A battery pack stands in a plastic cradle inside a mower's closed case. This part holds it down and must come off when the pack is changed. The datum is the middle of the pack's top face.

- The pack is 132 mm wide in the direction of the two bosses below, weighs 0.78 kg and is located sideways by the cradle.
- Two plastic bosses, Ø9, stand 72 mm to each side. Their tops are 2 mm above the pack, and they are cored for 4.2 mm thread-forming screws.
- Two foam pads, 20 × 20 × 3 mm, sit between part and pack, 46 mm to each side. They must stay squeezed to about 2 mm.
- When the mower is dropped or overturned, the pack pushes up with 80 N (about 10 g), shared by the pads.
- Some condensation; no sharp edges near cables.
- Needed: 8,000 a year.

Stiffness decides this part, because the pads have only 1 mm of squeeze to lose. A flat bar across the two bosses is enough, since their tops already stand at the right height.

I take 20 mm width to back the pads fully, and 3 mm thickness. With 40 N on each pad, 26 mm in from the screw, the bending moment is 1,040 N mm. Over a section modulus of 30 mm³ that is 35 MPa, low for mild steel. The bar lifts about 0.16 mm at the pads. At 2 mm thickness it would lift 0.5 mm and give back half the squeeze.

The bar is 160 mm long, which leaves 8 mm beyond each hole's centre. The holes are Ø4.6 for the 4.2 mm screws.

Galvanised sheet resists the condensation. One compound die pierces and blanks the bar; R4 corners and tumbling keep it from cutting a cable.

CAD program (build123d, mm):

```python
"""Battery strap. The origin is the middle of its underside, 2 mm above the middle of the pack's top face; x runs from boss to boss."""

from build123d import *

BIG = (4.2, 16, 3.3, 4.6, 9)
STRAP = (160, 20, 3)
STRAP_R = 4
STRAP_SPAN = 144
CUT = Mode.SUBTRACT


def plate(length, width, t, r, openings=()):
    """A flat piece about the origin, with round corners and holes (x, y, d)."""
    with BuildPart() as part:
        with BuildSketch():
            RectangleRounded(length, width, r)
            for x, y, d in openings:
                with Locations((x, y)):
                    Circle(d / 2, mode=CUT)
        extrude(amount=t)
    return part.part


STRAP_HOLES = [(-STRAP_SPAN / 2, 0, BIG[3]), (STRAP_SPAN / 2, 0, BIG[3])]

result = plate(*STRAP, STRAP_R, STRAP_HOLES)
```
